Graphics cards in a workstation case need a place to fasten their brackets. This part provides 20 slots for up to four cards of 1.8 kg. 1,000 a year.

Sizes in mm, from the centre wall's face, the slot plane (the brackets' rear face) and the case's underside (z):
- PCIe brackets 120 x 18.42, pitch 20.32. Their tabs bear 124.6 from the wall.
- Tab screws M3, 5.55 behind the slot plane, the top one at z 549.3.
- The rear wall's inner face is 16.6 behind the slot plane. Its holes are 130.4 from the centre wall, at z 150, 348 and 546.
- M3 screws pass through the centre wall into threads beyond it, 11.5 behind the slot plane, at z 195, 340 and 485. Heads flush on this side.
- The recess must be closed at top and bottom.

Twenty tab screws need threads close to a bend, and that sets the details. The part is one piece of 1.2 mm galvanised steel DX51D. It folds from a flange on the centre wall into the slot wall, the ledge for the tabs, and a foot riveted to the rear wall. Cards are thus held to both walls.

Each slot gets a drawn collar tapped M3, which makes the thread 2.3 long instead of 1.2. The collar is 4.2 across. With its centre 5.55 from the slot plane and an inside bend radius of 1, it stands 1.25 clear of the bend, just over one thickness.

The openings are 96 x 14, leaving webs of 6.3 between slots. Lips at top and bottom close the recess and stop 0.3 short of the rear wall, so they can't hold the foot off it.

Countersunk holes take the three wall screws. Punched, bent on a narrow die, powder-coated.

The part in FreeCAD (millimetres):

```python
"""Card frame."""

import math

import FreeCAD as App
import Part
from FreeCAD import Vector

DEPTH = 550
SHEET = 1.2  # steel
RIM, RIM_LINE = 12, 7  # a flange, and its row of rivets from the outside of the bend
CORNER = 3  # flanges stop this short of a corner
REAR = DEPTH / 2 - SHEET
RIVET_HOLE, SINK_D, SINK_ANGLE = 3.4, 6, 120  # takes a DIN 7337 rivet of 3.2, or an M3 screw
COLLAR_H = 1.1
SHORT_STANDOFF = 8
PCB = 1.6
SLOT_PITCH = 20.32
SLOT_Y = 256
SLOT_OPEN = (96, 14)
SLOT_OPEN_MID = 58
CARD_SLOTS = 20
COVER_W = 18.42
LEDGE_OVER_BOARD = 108.2
LEDGE_SCREW, FRAME_R = 5.55, 1  # a screw's collar from the slots' wall; a tight bend keeps it one thickness clear
CARD_SCREW_Z = [549.3 - SLOT_PITCH * i for i in range(CARD_SLOTS)]
CARD_FRAME_Z, FRAME_SCREW_Y, FRAME_SCREW_Z = (138, 558), 267.5, (195, 340, 485)
RISER_BACK = SHEET - SHORT_STANDOFF
CARD_LEDGE = RISER_BACK - SHORT_STANDOFF - PCB - LEDGE_OVER_BOARD
SHEET_BREAK = 0.2  # the punch's roll-over on one face, and the burr brushed off the other


def folded(face, along, t=SHEET, r=FRAME_R):
    """Sheet bent round corners, with its metal on their left, extruded along the normal of their plane."""
    normal = Vector(along).normalize()
    lefts = [normal.cross(b - a).normalize() * t for a, b in zip(face, face[1:])]
    back = [point + a + b for point, a, b in zip(face, [Vector()] + lefts, lefts + [Vector()])]
    sheet = Part.Face(Part.makePolygon([*face, *back[::-1], face[0]])).extrude(along)
    for a, b, *pair in zip(lefts, lefts[1:], face[1:], back[1:]):
        for corner, radius in zip(pair, (r + t, r) if a.cross(b).dot(normal) > 0 else (r, r + t)):
            middle = corner + along * 0.5
            bend = [edge for edge in sheet.Edges if edge.CenterOfMass.distanceToPoint(middle) < 0.001]
            sheet = sheet.makeFillet(radius, bend)
    return sheet


def is_cut(face, t=SHEET):
    """Whether a face is a cut edge of the sheet, as narrow as its thickness."""
    return 2 * face.Area < t * sum(side.Length for side in face.Edges)


def countersunk(hole_d, sink_d, angle, depth, point, direction):
    """A countersunk hole's cutter, from its wide end at point."""
    sink_h = sink_d / 2 / math.tan(math.radians(angle / 2))
    hole = Part.makeCylinder(hole_d / 2, depth, point, direction)
    return hole.fuse(Part.makeCone(sink_d / 2, 0, sink_h, point, direction))


RECESS = REAR - SHEET - SLOT_Y  # from the slots' wall to the rear wall
LIP = RECESS - 0.3

low, high = CARD_FRAME_Z
ledge = [(CARD_LEDGE + SHEET - RIM, RECESS - SHEET), (CARD_LEDGE, RECESS - SHEET), (CARD_LEDGE, 0)]
upright = folded(
    [Vector(x, y, low + CORNER) for x, y in ledge + [(0, 0), (0, LIP)]],
    Vector(0, 0, high - low - 2 * CORNER),
)
across = folded(
    [Vector(CARD_LEDGE + CORNER, y, z) for y, z in [(LIP, high), (0, high), (0, low), (LIP, low)]],
    Vector(-CARD_LEDGE - 2 * CORNER, 0, 0),
)
frame = upright.fuse(across).removeSplitter()

# card slots
slot_w, slot_h = SLOT_OPEN
frame = frame.cut(
    [
        Part.makeBox(
            slot_w,
            SHEET,
            slot_h,
            Vector(CARD_LEDGE + SLOT_OPEN_MID - slot_w / 2, 0, z - COVER_W / 2 - slot_h / 2),
        )
        for z in CARD_SCREW_Z
    ]
)

# cut edges broken on both faces; the short edges across the thickness stay square
rims = [
    side
    for face in frame.Faces
    if isinstance(face.Surface, Part.Plane) and is_cut(face)
    for side in face.Edges
    if abs(side.Length - SHEET) > 0.01
]
frame = frame.makeChamfer(SHEET_BREAK, rims)

# drawn collars, tapped M3, with their rims broken
frame = frame.fuse(
    [
        Part.makeCylinder(
            (3 + SHEET) / 2, COLLAR_H, Vector(CARD_LEDGE + SHEET, LEDGE_SCREW, z), Vector(1, 0, 0)
        )
        for z in CARD_SCREW_Z
    ]
)
frame = frame.cut(
    [
        countersunk(
            3,
            3 + 2 * SHEET_BREAK,
            90,
            SHEET + COLLAR_H,
            Vector(CARD_LEDGE + SHEET + COLLAR_H, LEDGE_SCREW, z),
            Vector(-1, 0, 0),
        )
        for z in CARD_SCREW_Z
    ]
)

# countersunk frame screws
frame = frame.cut(
    [
        countersunk(
            RIVET_HOLE,
            SINK_D,
            SINK_ANGLE,
            SHEET,
            Vector(-SHEET, FRAME_SCREW_Y - SLOT_Y, z),
            Vector(1, 0, 0),
        )
        for z in FRAME_SCREW_Z
    ]
)

# foot rivets
frame = frame.cut(
    [
        Part.makeCylinder(
            RIVET_HOLE / 2, SHEET, Vector(CARD_LEDGE + SHEET - RIM_LINE, RECESS, z), Vector(0, -1, 0)
        )
        for z in (low + RIM, (low + high) / 2, high - RIM)
    ]
)

result = frame
Part.show(result)
```
